Design the rocking member that opens a chair's gas lift when a seated user raises a paddle at the right-hand side. Taking the column's axis and the seat board's underside as datum, the lift's release pin stands on the axis with its top 34 mm down, give or take 2.5 mm, needs 150 N and must go down at least 2 mm; the fulcrum is a 3 mm pin 38 mm out and 27.5 mm down, the housing's cheeks have their outer faces 29 mm either side of the axis, and 8.8 mm wide slots in them end the swing after 10.5 degrees. The 18 mm high paddle takes 20 mm of the outer end and reaches 42 mm beyond it, the hand pulls about 190 mm out with at most 45 N, a careless heave is 100 N, and 20,000 are made yearly.

The distances settle the effort: 150 × 38 / 153 = 37 N at the hand. Over the release pin the rod moves 38 × tan 10.5° = 7 mm. With 2.5 mm of free play, it still pushes a low pin 2 mm.

An 8 mm rod does the whole job. Its inner end runs 32 mm past the axis, through the far cheek, where the slot stops it both ways. Outside the housing it bends down 12 degrees at 40 mm radius. A straight rod would lift the paddle's end about 32 mm, into the board; the bent one leaves some 20 mm above the paddle.

A heave of 100 N makes 15 N m at the fulcrum, where a 3.3 mm cross hole leaves a section modulus of 44 mm³. That is about 350 MPa, so the rod is C45, hardened after bending and drilling. The fulcrum hole lies 10 mm before the bend, in straight rod. A 3 mm cross hole near the outer end lets the moulded paddle key itself on.

The model, in CadQuery:

```python
"""Lever. The origin is on the column's axis, 27.5 mm below the seat board's underside; x points to the sitter's right and z up."""

import math

import cadquery as cq

ROD_D, ROD_INNER, ROD_LEVEL, ROD_BEND, ROD_DROP, ROD_OUTER = 8, 32, 48, 40, 12, 118
FULCRUM_Y = 38
FULCRUM_D = 3
PADDLE_GRIP = 20
KEY_D = 3


def bend_point(angle):
    a = math.radians(angle)
    return ROD_LEVEL + ROD_BEND * math.sin(a), ROD_BEND * (math.cos(a) - 1)


def outer_point(distance):
    a = math.radians(ROD_DROP)
    x, z = bend_point(ROD_DROP)
    return x + distance * math.cos(a), z - distance * math.sin(a)


def lever_path():
    return (
        cq.Workplane("XZ")
        .moveTo(-ROD_INNER, 0)
        .lineTo(ROD_LEVEL, 0)
        .threePointArc(bend_point(ROD_DROP / 2), bend_point(ROD_DROP))
        .lineTo(*outer_point(ROD_OUTER))
    )


lever = cq.Workplane("YZ", origin=(-ROD_INNER, 0, 0)).circle(ROD_D / 2).sweep(lever_path())

fulcrum_hole = (
    cq.Workplane("XZ")
    .moveTo(FULCRUM_Y, 0)
    .circle(FULCRUM_D / 2 + 0.15)
    .extrude(ROD_D, both=True)
)

# the paddle's plastic keys through here
key_hole = (
    cq.Workplane("XZ")
    .moveTo(*outer_point(ROD_OUTER - PADDLE_GRIP / 2))
    .circle(KEY_D / 2)
    .extrude(ROD_D, both=True)
)

result = lever.cut(fulcrum_hole).cut(key_hole)
```
